Two forged eyes have to be joined for good, at each end of a chain binder, so that they can swing and twist against each other. Both eyes arrive closed.

The first has a 20 mm hole in a ring of 16 mm round section, 52 mm across outside. The second has a 19.5 mm hole, 13.5 mm of metal round it, and is 46.5 mm across. Measured between its two bearing points, the joining piece may be up to 80 mm long.

The pull is 40.9 kN along its length, with an 82 kN proof load, and it must hold 123 kN. The eyes are hardened only after joining, by oil quenching together with this piece. The binder is dragged over decks in salt and rain. It takes two of these, so 100,000 a year.

Since both eyes are closed, this piece has to close through them: a single bar, bent into an oval and welded once. 15 mm bar passes both holes with 4.5 mm or more to spare, and its two legs see 40,900 / 353 = 116 MPa, or 348 MPa at 123 kN.

The steel is 23MnB4, which welds well and still hardens in the oil that the eyes need. It is bent soft.

The ends have a 17.5 mm mean radius. That makes the link 20 mm wide inside, so the 16 mm ring has 4 mm of play. The straight sides are 47 mm long and the bearing points 67 mm apart. One side has room for the flash weld in its middle, away from the bends, with bar to clamp on both sides of it. Trimming leaves a swelling of 15.5 mm over 16 mm, which still passes the smaller eye.

CAD program (OpenSCAD, mm):

```openscad
// Link.

$fn = 96;

LINK_WIRE = 15;
LINK_R = 17.5;
LINK_STRAIGHT = 47;
WELD_D = 15.5;  // the swelling that is left when the burr is trimmed
WELD_L = 16;

eps = 0.01;
bar_l = LINK_STRAIGHT + 2 * eps;  // runs a little into the bends

swell_h = (WELD_D - LINK_WIRE) / 2;
swell_r = (pow(WELD_L / 2, 2) + pow(swell_h, 2)) / (2 * swell_h);
swell_steps = 24;

module bend() {
    translate([LINK_STRAIGHT / 2, 0, 0])
        rotate([0, 0, -90])
            rotate_extrude(angle = 180)
                translate([LINK_R, 0])
                    circle(d = LINK_WIRE);
}

module plain_bar() {
    rotate([0, 90, 0])
        cylinder(d = LINK_WIRE, h = bar_l, center = true);
}

module welded_bar() {
    swell = [
        for (i = [0 : swell_steps])
            let (z = WELD_L * (i / swell_steps - 0.5))
            [WELD_D / 2 - swell_r + sqrt(swell_r * swell_r - z * z), z]
    ];

    rotate([0, 90, 0])
        rotate_extrude()
            polygon(concat(
                [[0, -bar_l / 2], [LINK_WIRE / 2, -bar_l / 2]],
                swell,
                [[LINK_WIRE / 2, bar_l / 2], [0, bar_l / 2]]
            ));
}

module link() {
    union() {
        translate([0, -LINK_R, 0]) plain_bar();
        bend();
        mirror([1, 0, 0]) bend();
        translate([0, LINK_R, 0]) welded_bar();
    }
}

link();
```
